A dry vacuum pump draws its air through a paper cartridge, from its outside to its bore. Each end of the cartridge needs a seal, so that dust can't slip past.

- Cartridge: 25 mm outside, 12 mm bore, 22.5 mm long, with flat end caps. Its length may vary by ±0.2 mm.
- It lies between two flat iron faces 25 mm apart. One face is closed. The other has a 12 mm air outlet in line with the bore, which must stay open.
- Cartridge and seals slide endways into a 25.3 mm guide. They must come out as one piece, because a fitter cleans the filter every few weeks.
- Closing the pump's cover is all that presses the seals.
- Air is at 5 to 40 °C; the iron may reach about 105 °C by estimate.
- One design serves both ends: two per pump, 20,000 a year.

The seal has to fill an uneven gap under light pressure and keep dust out. Felt suits this: it yields easily, and any air that seeps through its 6 mm width is filtered on the way. It is cut from self-adhesive sheet on a steel-rule die and stuck to the end cap, so it leaves the pump with the cartridge. The sheet must stand the iron's 105 °C: polyester felt with an acrylic adhesive rated for at least 120 °C. Common rubber-based adhesive softens below 105 °C and could leave the seal behind in the guide.

- **Thickness, 1.5 mm.** The cartridge leaves (25 − 22.5) / 2 = 1.25 mm at each end, so each seal is squeezed by 0.25 mm. Together they have 0.5 mm in hand, and a cartridge 0.2 mm short still leaves 0.3 mm of squeeze.
- **Outside, 24 mm.** This is 0.5 mm inside the cartridge's edge all round, so a seal stuck on slightly off centre doesn't catch in the guide.
- **Bore, 12 mm.** It matches the cartridge and the outlet, so the felt doesn't narrow the air's way.

The ring is the same from either side apart from its adhesive, so one die cuts both seals.

The model, in CadQuery:

```python
"""Filter seal."""

import cadquery as cq

FILTER_D = 25
FILTER_BORE = 12
FILTER_SEAL_T = 1.5

outside = FILTER_D - 1
bore = FILTER_BORE
height = FILTER_SEAL_T

result = cq.Workplane("XY").circle(outside / 2).circle(bore / 2).extrude(height)
```
